The knee of our leg exoskeleton rests on solid stops, and this is the shin's half of them. Datum: the knee axis, x toward the leg from the shin bar's middle plane, z up.

- A 14 mm axle is pressed in, its flange seating at x -6.75. A 1 mm thrust plate of 32 mm radius runs on the other face, at x -12.25.
- The shin frame has a channel 22.14 mm wide with its floor at x 3.5. Two 6 mm dowels sit at z -104 and -134, and M4 screws at z -113.5 and -124.5. The frame's top is at z -98, and from below the shin bar slides up the same channel as far as z -141.5.
- The thigh carries a sliding tooth, 8 mm wide, 65 degrees behind its bar. It reaches 3 mm in, with its tip 31.75, 27.25 or 22.75 mm from the axis. It must stop the knee at 32 degrees, at 45, or not at all.
- A 6 mm pin on the thigh, 24 mm from the axis and 100 degrees ahead of the bar, must stop at 0 and 120 degrees.
- Two M3 cover screws pass at y ±11, z -45.

Load 95 N m. 200 a year.

At 45 degrees the tooth bears about 25 mm from the axis: 95 / 0.025 = 3.8 kN on 12 mm2, or 320 MPa. That calls for hardened steel, so the sector is C45, cut by laser from 6 mm plate, bent, milled and brought to 45 HRC.

The axle's seat and the channel floor lie in different planes, so the neck is joggled by 10 mm with two 25 degree bends. The head is ground to 5.5 mm after hardening, which gives the thrust plate a flat face.

The tooth moves in a gate with two steps, undercut by 3 degrees so that load draws it in. Carried on beyond the steps, the gate would leave the hub tied to the neck mainly by a 17 mm bridge in front. From there the track is only a recess, 3.5 mm deep, and its 2 mm floor ties the two together behind as well.

A curved slot takes the 6 mm pin. The dowels, 30 mm apart, see about 95 / 0.03 = 3.2 kN each.

The model, in CadQuery:

```python
"""Left knee sector. It is drawn for the right leg, with x toward the leg, and mirrored at the end: in the result x runs away from the leg."""

from math import cos, degrees, hypot, radians, sin, sqrt, tan
import cadquery as cq

KNEE_X = -16  # the thigh bar stands clear of the wearer's knee
SHIN_TIP = -288
STANDING, HALF_SITTING, FREE = 32, 45, 120
PIN_D, PIN_SEAT, STOP_TRACK = 6, 5.98, 7  # hardened ISO 8734 pins; the covers keep them in
LEAD_IN = 0.3
ROOM = 0.3
BAR_T = 6
BAR_BEND_R = 14
FLOOR_X = 3.5
TANG_W, TANG_END, TANG_PINS, TANG_SCREWS = 21.8, 148, (154, 184), (163.5, 174.5)  # the pins carry the knee's moment; the screws hold the tang down
HUB_R = 34
HEAD_R = 32
FACE_STOCK, GROUND_REACH = 0.25, 33.5  # this head and the thigh's are ground on both faces after hardening, this far from the axis
HEAD_T = BAR_T - 2 * FACE_STOCK
THRUST_T = 1
AXLE_X = KNEE_X + HEAD_T / 2 + THRUST_T + HEAD_T  # the face on which the axle's flange seats
SECTOR_X = AXLE_X + FACE_STOCK - BAR_T
JOGGLE_Z, JOGGLE = -69, 25
JOGGLE_X = FLOOR_X - BAR_T - SECTOR_X
KNEE_AXLE_D = 14
CONTROL_ANGLE, MODE_PITCH = 65, 4.5  # the tooth's angle behind the thigh bar, and its way from one mode to the next
MODE_OVERRUN = 0.3  # of the tooth past its first and last place
MODE_STROKE = 2 * MODE_PITCH + MODE_OVERRUN
TOOTH_W, TOOTH_L, TOOTH_R, GATE_R = 8, 7, 0.3, 1.3
TOOTH_TIP = sqrt(HEAD_R**2 - (TOOTH_W / 2) ** 2)
GATE_INNER_R = HEAD_R - TOOTH_L - MODE_STROKE - ROOM
GATE_OUTER_R = [HUB_R + 2] + [hypot(TOOTH_TIP - mode * MODE_PITCH, TOOTH_W / 2) + ROOM for mode in (1, 2)]  # of each mode's track
GATE_END, GATE_END_R = 135, 3.5  # the gate is cut through the sector as far as this angle
TRACK_ARC, TRACK_DEPTH, TRACK_FLOOR_R = (GATE_END - 15, CONTROL_ANGLE + FREE + 8), 3.5, 0.5  # from there the free mode's track is a recess
UNDERCUT = 3  # of tooth and steps: the wearer's weight draws the tooth in
KNEE_STOP_R, KNEE_STOP_ANGLE = 24, -100
NECK_SCREWS, NECK_HOLE = [(-11, -45), (11, -45)], 4


def outline(corners):
    """A polygon through corners (u, v) or (u, v, radius)."""
    points = [corner[:2] for corner in corners]
    sketch = cq.Sketch().polygon(points + points[:1])
    for u, v, *radius in corners:
        if radius:
            sketch = sketch.reset().vertices(cq.selectors.NearestToPointSelector((u, v))).fillet(radius[0])
    return sketch.reset()


def side_view(x):
    """The workplane (y, z) at x."""
    return cq.Workplane("YZ", origin=(x, 0, 0))


def polar(r, angle):
    """(y, z) at an angle from straight up toward the rear."""
    return -r * sin(radians(angle)), r * cos(radians(angle))


def fillet_across(body, x, point, radius):
    """Rounds the edge along x that is nearest to the point (y, z)."""
    return body.edges("|X").edges(cq.selectors.NearestToPointSelector((x, *point))).fillet(radius)


def arc_slot(x, radius, width, first, last):
    """The side view of a slot along an arc about the knee, with round ends."""
    inner, outer, middle = radius - width / 2, radius + width / 2, (first + last) / 2

    def tip(angle, way):
        (y, z), (dy, dz) = polar(radius, angle), polar(width / 2, angle + 90 * way)
        return y + dy, z + dz

    return (
        side_view(x)
        .moveTo(*polar(outer, first))
        .threePointArc(polar(outer, middle), polar(outer, last))
        .threePointArc(tip(last, 1), polar(inner, last))
        .threePointArc(polar(inner, middle), polar(inner, first))
        .threePointArc(tip(first, -1), polar(outer, first))
        .close()
    )


def make_sector_outline():
    """The head, the neck and the tang that is pinned in the shin frame."""
    half, end = TANG_W / 2, SHIN_TIP + TANG_END
    neck = outline([polar(HEAD_R, 102), (-20.5, -54, 8), (-half, -63, 6), (-half, end, 2), (half, end, 2), (half, -63, 6), (19.5, -54, 8), (19.5, 0)])
    body = side_view(-20).circle(HEAD_R).extrude(40).union(side_view(-20).placeSketch(neck).extrude(40))
    return fillet_across(body, 0, (20, -24), 12)


def turned(angle):
    return cq.Location((0, 0, 0), (0, 0, 1), angle)


def tooth_flank(knee, mode):
    """Where the tooth's loaded flank lies in the sector: v runs outward along it, and is 0 at the end of its flat."""
    return turned(CONTROL_ANGLE + knee) * cq.Location((-TOOTH_W / 2, TOOTH_TIP - mode * MODE_PITCH, 0)) * turned(UNDERCUT) * cq.Location((0, -TOOTH_R, 0))


def make_gate():
    """The opening in which the thigh's tooth travels: one track for each mode, and an undercut step for the two that carry."""

    def spot(place, u, v):
        return (place * cq.Location((u, v, 0))).toTuple()[0][:2]

    straight = turned(CONTROL_ANGLE) * cq.Location((TOOTH_W / 2 + 1, 0, 0))
    ends = [
        tooth_flank(STANDING, 0),
        tooth_flank(HALF_SITTING, 1) * cq.Location((GATE_R, 0, 0)),
        turned(GATE_END) * cq.Location((0, GATE_INNER_R, 0)),
    ]
    gate = None
    for r, end in zip(GATE_OUTER_R, ends):
        corners = [(0, 0), spot(straight, 0, 10), spot(straight, 0, 90), spot(end, 0, 70), spot(end, 0, -12)]
        track = side_view(-20).circle(r).extrude(20).intersect(side_view(-20).polyline(corners).close().extrude(20))
        gate = gate.union(track) if gate else track
    step = (
        side_view(-20)
        .pushPoints([spot(ends[1], 0, -TOOTH_L / 2)])
        .slot2D(TOOTH_L + 2 * GATE_R, 2 * GATE_R, 90 + CONTROL_ANGLE + HALF_SITTING + UNDERCUT)
        .extrude(20)
    )
    gate = gate.union(step)  # its round end clears the tooth's corner
    gate = gate.cut(side_view(-20).circle(GATE_INNER_R).extrude(20))
    gate = fillet_across(gate, -10, spot(straight, 0, GATE_INNER_R), GATE_R)
    for r in (GATE_INNER_R, GATE_OUTER_R[2]):
        gate = fillet_across(gate, -10, polar(r, GATE_END), GATE_END_R)
    return gate


def make_free_track():
    """The tooth's way from the gate to the fully bent knee. Its floor ties the sector's hub to the neck."""
    inner, outer = GATE_INNER_R, GATE_OUTER_R[2]
    return (
        arc_slot(SECTOR_X, (inner + outer) / 2, outer - inner, *TRACK_ARC)
        .extrude(FACE_STOCK + TRACK_DEPTH)
        .faces(">X")
        .edges()
        .fillet(TRACK_FLOOR_R)
    )


def make_knee_stop_slot():
    """The stop pin's track: its ends hold the knee at straight and at fully bent."""
    short = degrees((STOP_TRACK - PIN_D) / 2 / KNEE_STOP_R)  # the round ends cradle the pin
    return arc_slot(-20, KNEE_STOP_R, STOP_TRACK, KNEE_STOP_ANGLE + short, KNEE_STOP_ANGLE + FREE - short).extrude(20)


def joggle_section():
    """End view of the sector's middle, from above the knee down to the tang."""
    miter = BAR_T / 2 * tan(radians(JOGGLE / 2))
    low_z = JOGGLE_Z - JOGGLE_X / tan(radians(JOGGLE))
    end = SHIN_TIP + TANG_END - 10
    return outline([
        (SECTOR_X, HUB_R),
        (SECTOR_X, JOGGLE_Z - miter, BAR_BEND_R + BAR_T),
        (FLOOR_X - BAR_T, low_z - miter, BAR_BEND_R),
        (FLOOR_X - BAR_T, end),
        (FLOOR_X, end),
        (FLOOR_X, low_z + miter, BAR_BEND_R + BAR_T),
        (SECTOR_X + BAR_T, JOGGLE_Z + miter, BAR_BEND_R),
        (SECTOR_X + BAR_T, HUB_R),
    ])


def grind_head(body, middle):
    """Takes the stock off both faces of a head whose middle lies at that x; the wheel's corner leaves a radius."""
    wheel = cq.Workplane("XY").box(BAR_T - HEAD_T / 2, 2 * HUB_R, 2 * (GROUND_REACH + 1)).edges("|Y").fillet(1.5)
    for side in (-1, 1):
        body = body.cut(wheel.translate((middle + side * (HEAD_T / 2 + BAR_T) / 2, 0, 0)))
    return body


def make_right_knee_sector():
    sector = (
        cq.Workplane("XZ")
        .placeSketch(joggle_section())
        .extrude(HUB_R, both=True)
        .intersect(make_sector_outline())
        .cut(make_gate())
        .cut(make_free_track())
        .cut(make_knee_stop_slot())
    )
    sector = grind_head(sector, SECTOR_X + BAR_T / 2)
    return (
        sector.copyWorkplane(side_view(AXLE_X))
        .pushPoints([(0, 0)])
        .cskHole(KNEE_AXLE_D, KNEE_AXLE_D + 2 * LEAD_IN, 90, depth=BAR_T)
        .copyWorkplane(side_view(FLOOR_X))
        .pushPoints(NECK_SCREWS)
        .hole(NECK_HOLE)
        .pushPoints([(0, SHIN_TIP + z) for z in TANG_SCREWS])
        .hole(4)
        .pushPoints([(0, SHIN_TIP + z) for z in TANG_PINS])
        .cskHole(PIN_SEAT, PIN_SEAT + 2 * LEAD_IN, 90, depth=BAR_T)
    )


piece = make_right_knee_sector()

result = piece.mirror("YZ")
```
